- The driven half of a spinning atomiser that throws liquid off as drops.
- Datum: the disc's underside, z up along the shaft.
- Shaft: hollow steel, M8 outside and 5 mm bore, from z = 0 to a 10 mm shoulder at z = 16. Liquid comes down the bore and leaves under the disc.
- Motor housing: underside at z = 8, with a 15.5 mm recess round the shaft up to z = 17.
- Lower disc: acetal, 74 mm across, 3 mm below. Its 24 upright teeth lie between radii of 22 and 36 mm, taper to an outer radius of 35.8 mm at their tips and are welded to this part; they must sit centred.
- 12,000 rpm, torque up to 0.3 N m, 6 litres a minute of farm chemicals.
- 60,000 a year.

Acetal takes up little water, so the disc keeps its balance, and it welds to the lower disc, which is acetal too. It is injection-moulded.

The disc is 80 mm across and 1.8 mm thick. At 12,000 rpm its rim runs at 50 m/s, which stresses the material by only about 3 MPa round the hole, so it can stay thin.

A hub rises 16 mm to the shaft's shoulder, about 14 mm across, and turns clear in the motor's recess. It is tapped M8 right through. The motor turns the way that tightens the thread, so there is no key or screw to upset the balance, and the shaft's open end comes out flush with the underside.

A groove 0.4 mm deep, between radii of 21.5 and 35.9 mm, takes the tips of the teeth and centres the lower disc for welding. It leaves the teeth less than 0.1 mm, so the lower disc's 13 g pull sideways with less than 2 N at 12,000 rpm. With an outer radius of 36.1 mm the lower disc could sit nearly 0.3 mm off centre and pull with about 6 N.

The model, in FreeCAD:

```python
"""Upper disc."""

import FreeCAD as App
import Part
from FreeCAD import Vector

DISC_D = 80
DISC_T = 1.8
DISC_HUB, DISC_GROOVE = 16, 0.4


def turned(profile):
    """Revolves (radius, z) points about the z axis."""
    points = [Vector(r, 0, z) for r, z in profile]
    face = Part.Face(Part.makePolygon(points + points[:1]))
    return face.revolve(Vector(0, 0, 0), Vector(0, 0, 1), 360)


def sleeve(d, bore, z0, z1):
    outer = Part.makeCylinder(d / 2, z1 - z0, Vector(0, 0, z0))
    return outer.cut(Part.makeCylinder(bore / 2, z1 - z0, Vector(0, 0, z0)))


def disc_moulding():
    disc = turned([(3, 0), (DISC_D / 2, 0), (DISC_D / 2, DISC_T), (7.8, DISC_T), (7, DISC_T + 0.8), (6.7, DISC_HUB), (3.2, DISC_HUB)])
    return disc.cut(sleeve(DISC_D - 8.2, DISC_D - 37, 0, DISC_GROOVE))  # its outer wall centres the lower disc's teeth


def disc_hole():
    """The motor turns the way that tightens this thread."""
    return Part.makeCylinder(8 / 2, DISC_HUB + 3, Vector(0, 0, DISC_HUB), Vector(0, 0, -1))


result = disc_moulding().cut(disc_hole())
Part.show(result)
```
